- Outer ring of a small motor's rotor. It holds the magnets and closes their magnetic circuit.
- Datum: the shoulder of the rotor's top piece, against which the ring butts; depths downward.
- That piece has a spigot of 31.36 mm, 3.45 mm long, bonded into the ring.
- 14 magnets, 5 wide, 8 high and 0.4 g each, are bonded inside from depth 2.25 to 10.25. Their outer faces lie on the same 31.36 mm. They put about 1 T into the air gap.
- Balancing putty sits inside the ring, below the magnets, down to depth 11.95.
- Fixed leads pass beneath, their top at depth 14.1.
- Speed: up to 32,800 rpm (full battery, no load), outdoors in dry weather.
- 4,000 a year.

The flux asks for iron, so the ring is mild steel, turned from tube and painted against rust. The bore and the upper end are masked: in the bore a coat of 0.02 mm or more would fill the gap for glue, and on the end an uneven one could set the ring askew against the shoulder. A film of the glue itself, spread on both, keeps off rust.

Each pole sends half its flux each way round: 1 T x 2.5 x 8 mm. Spread over a wall of 1 x 12.3 mm, that is 1.6 T, close to where mild steel saturates. A thicker wall would carry it more easily, but adds mass at the rotor's largest radius, so I stop at 1 mm.

Spinning loads are small. At 32,800 rpm the magnets add about 13 MPa of hoop stress and the ring's own mass 24 MPa.

The bore is 31.4 mm, which leaves 0.02 mm for glue all round. The height of 12.3 mm covers the putty and ends 1.8 mm above the leads. Both top edges and the lower outer edge have 0.2 mm chamfers; the outer one below takes off a sharp edge above the leads. The lower inner edge passes over them too and is only deburred; the 1.8 mm gap keeps it off them.

The model, in CadQuery:

```python
"""Flux ring. z points up from its lower end; the shoulder, from which depths are measured down, lies at z = RING_H."""

import cadquery as cq

BELL_D = 33.4
RING_WALL = 1
RING_H = 12.3
RING_CHAMFER = 0.2
RING_BORE = BELL_D - 2 * RING_WALL

flux = (
    cq.Workplane("XY")
    .circle(BELL_D / 2)
    .circle(RING_BORE / 2)
    .extrude(RING_H)
    .faces(">Z")
    .edges()
    .chamfer(RING_CHAMFER)
    .faces("<Z")
    .edges(cq.selectors.RadiusNthSelector(-1))
    .chamfer(RING_CHAMFER)
)

result = flux
```
